Closes the belt pocket on one side of a robot forearm against grinding dust and spatter. A fitter takes it off to change the belt.

Measure from the wrist's hinge axis, x toward the elbow, z up, on the forearm's flat rim. Facing this rim, the elbow lies to the right. The rim is 6 mm wide. Its outline runs from x −45 to 385: z −50 to 40 at the round wrist end, −35 to 72 at the elbow end, with gently curved long edges.

M3 threads are at (−41, 0), (42, −34.5), (160, −23), (270, −25.5), (376, −27), (376, 64), (205, 62), (140, 56) and (42, 44.5). Each is in a boss 10 mm across, level with the rim.

Two turning pulley screws, with 12 mm washers, stand 1.7 mm proud of the rim at (0, 0) and (263, 40). No load beyond knocks. 400 a year.

The two pulley screws decide the section. They stand 1.7 mm above the rim, so a flat plate would rub. I take 6.35 mm 6061-T6 and mill a recess 3 mm deep in its inner face, which leaves 1.3 mm over the screws and 3.35 mm of plate.

One recess covers the whole belt run. It stays inside the nine screws, so each still clamps solid metal onto the rim.

The blank is laser cut to the rim's outline, then recess, holes and edge are milled. A pressed or moulded cover would need a tool for only 400 a year.

The M3 heads sit in 6 mm counterbores with 3 mm of metal below them, and end under the surface. The outer edge is rounded to 3 mm, so a hose or sleeve that brushes past doesn't catch. It is painted to match the arm.

CAD program (FreeCAD, mm):

```python
"""Near cover, with its inner face on z = 0: x runs toward the elbow, y is the brief's z, and z points out from the rim."""

import math
import FreeCAD as App
import Part
from FreeCAD import Vector

FOREARM_L = 640  # the elbow's hinge axis to the wrist's, along the forearm
CLEAR = {3: 3.4, 4: 4.5, 5: 5.5, 6: 6.6, 8: 9, 10: 11, 12: 13.5, 16: 18}


def polar(r, angle, centre=(0, 0)):
    return centre[0] + r * math.cos(math.radians(angle)), centre[1] + r * math.sin(math.radians(angle))


def bends(outline, height=0):
    """An outline of (u, v, radius) corners, counter-clockwise: for each corner its first, middle and last point."""
    out = []
    for before, here, after in zip(outline[-1:] + outline[:-1], outline, outline[1:] + outline[:1]):
        p = Vector(here[0], here[1], height)
        a = (p - Vector(before[0], before[1], height)).normalize()
        b = (Vector(after[0], after[1], height) - p).normalize()
        turn = math.atan2(a.cross(b).z, a.dot(b))
        left = Vector(-a.y - b.y, a.x + b.x, 0).normalize()
        r = here[2]
        reach = r * abs(math.tan(turn / 2))
        crown = p + left * math.copysign(r / math.cos(turn / 2) - r, turn)
        out.append((p - a * reach, crown, p + b * reach))
    return out


def contour(outline, height=0):
    """The outline as a wire across the z axis."""
    parts, edges = bends(outline, height), []
    for arc, following in zip(parts, parts[1:] + parts[:1]):
        edges.append(Part.Arc(*arc).toShape())
        if arc[2].distanceToPoint(following[0]) > 1e-6:
            edges.append(Part.LineSegment(arc[2], following[0]).toShape())
    return Part.Wire(edges)


def slab(outline, low, high):
    """The outline drawn straight along the z axis."""
    return Part.Face(contour(outline, low)).extrude(Vector(0, 0, high - low))


J4_GEAR_OUT = 26
J4_SEAT_X = -228
J4_OUT_X = FOREARM_L + J4_SEAT_X - J4_GEAR_OUT
ROOT_X = J4_OUT_X + 3
BEAM_OUTLINE = [(-45, -50, 44), (160, -27, 500), (ROOT_X - 4, -35, 9), (ROOT_X - 4, 72, 9), (235, 73, 700), (-45, 40, 44)]
COVER_SCREWS = [polar(41, 180), (42, -34.5), (160, -23), (270, -25.5), (376, -27), (376, 64), (205, 62), (140, 56), (42, 44.5)]
THICK = 6.35

SIDE_COVER_EDGE, SIDE_COVER_SEAT = 3, 3

cover = slab(BEAM_OUTLINE, 0, THICK)
rim = [e for e in cover.Edges if e.CenterOfMass.z > THICK - 0.01]
cover = cover.makeFillet(SIDE_COVER_EDGE, rim)

# room for the pulley screws
pocket = slab([(-33, -36, 30), (240, -5, 640), (ROOT_X - 17, -5, 10), (ROOT_X - 17, 59, 10), (240, 59, 700), (-33, 28, 30)], 0, 3)
cover = cover.cut(pocket)

# screws and their heads
heads = [Part.makeCylinder(6 / 2, THICK, Vector(x, y, SIDE_COVER_SEAT)) for x, y in COVER_SCREWS]
screws = [Part.makeCylinder(CLEAR[3] / 2, THICK + 0.3, Vector(x, y, -0.3)) for x, y in COVER_SCREWS]
cover = cover.cut(heads).cut(screws)

result = cover
Part.show(result)
```
